Paper cups are let down one at a time from a stack by four turning cams. This is the part under them, fixed at its rear and free in front, above the cup's path.

Datum: the stack's axis, x right, y back. The deck that carries you begins at y 70; its two M5 nuts are at (-40, 100) and (60, 100). The freezer's casing stands on the deck to the left, its side at x -72, from y 70 back.

- Cups: 80 mm rim, falling through.
- Cams: pins of 8 mm, 66.25 from the axis at 45, 135, 225 and 315 degrees, turning at 30 rpm.
- Pillars: M4 studs, 68 from the axis at 0, 90, 180 and 270 degrees.
- A sensor, M8 × 1, looks up at (61, -61).

Mechanism and cups weigh 3.5 kg. Damp, cold air, wiped daily. 300 a year.

One flat plate can be bearing, thread and bracket at once if it is thick enough. I take 4 mm stainless 304. It gives the M4 pillars over five turns, the M8 × 1 sensor four, and the cam pins 4 mm of bearing in 8.3 mm holes.

The plate is 152 wide and runs from y -76 to 114. It rests on the deck with the last 44 mm, where two 5.5 mm holes take the screws. The overhanging 3.5 kg gives 34 N × 70 mm = 2.4 N m at the deck's edge. There the plate is 132 wide, and sees 2,400 / 352 mm³ = 7 MPa.

Its rear left corner is cut back to x -56 from y 64 on, 16 clear of the freezer's casing. Without that cut the two would overlap by 4 mm.

Cups fall through an 86 mm hole, 3 mm clear all round. The laser cuts everything in one setting, so the cam centres keep their pitch. Threads follow.

The part in FreeCAD (millimetres):

```python
"""Dropper base."""

import FreeCAD as App
import Part
from FreeCAD import Vector
from math import cos, radians, sin, tan

CLEAR = {3: 3.4, 4: 4.5, 5: 5.5, 6: 6.6, 8: 9, 12: 13.5}  # ISO 273 clearance holes


def polar(radius, angle, middle=(0, 0)):
    return (middle[0] + radius * cos(radians(angle)), middle[1] + radius * sin(radians(angle)))


def ring(count, radius, first=0, middle=(0, 0)):
    return [polar(radius, first + 360 * k / count, middle) for k in range(count)]


BASE = 4
CUP_RIM = 80
DROP_MODULE = 1.25
RING_TEETH = 88
CAM_TEETH = 18
CAM_CIRCLE = DROP_MODULE * (RING_TEETH + CAM_TEETH) / 2
CAM_ANGLES, DROPPER_PILLARS, DROPPER_SIDE = (45, 135, 225, 315), ring(4, 68), 152
CAM_SEATS = [polar(CAM_CIRCLE, angle) for angle in CAM_ANGLES]
DROPPER_SCREWS, INDEX_FLAG = [(-40, 100), (60, 100)], 20  # a screw head under the fourth cam marks its rest
INDEX_AT = polar(CAM_CIRCLE + INDEX_FLAG, CAM_ANGLES[3])


def outline(z, points):
    """A closed face at height z through rounded corners (u, v, radius)."""
    corners = [Vector(u, v, z) for u, v, radius in points]
    arcs = []
    for k, corner in enumerate(corners):
        radius = points[k][2]
        before = (corners[k - 1] - corner).normalize()
        after = (corners[(k + 1) % len(corners)] - corner).normalize()
        inward = (before + after).normalize()
        half_angle = before.getAngle(after) / 2
        reach = radius / tan(half_angle)
        arcs.append((
            corner + before * reach,
            corner + inward * (radius / sin(half_angle) - radius),
            corner + after * reach,
        ))
    edges = []
    for k, arc in enumerate(arcs):
        edges.append(Part.LineSegment(arcs[k - 1][2], arc[0]).toShape())
        edges.append(Part.Arc(*arc).toShape())
    return Part.Face(Part.Wire(edges))


def holes(points, d):
    """Holes through the base at the points."""
    return [Part.makeCylinder(d / 2, BASE, Vector(x, y, -BASE)) for x, y in points]


half = DROPPER_SIDE / 2
base = outline(-BASE, [(-half, -half, 20), (half, -half, 20), (half, 114, 8), (-56, 114, 8), (-56, 64, 4), (-half, 64, 8)]).extrude(Vector(0, 0, BASE))
base = base.cut(
    holes([(0, 0)], CUP_RIM + 6)
    + holes(CAM_SEATS, 8.3)
    + holes(DROPPER_PILLARS, 4)
    + holes(DROPPER_SCREWS, CLEAR[5])
    + holes([INDEX_AT], 8)
)

result = base
Part.show(result)
```
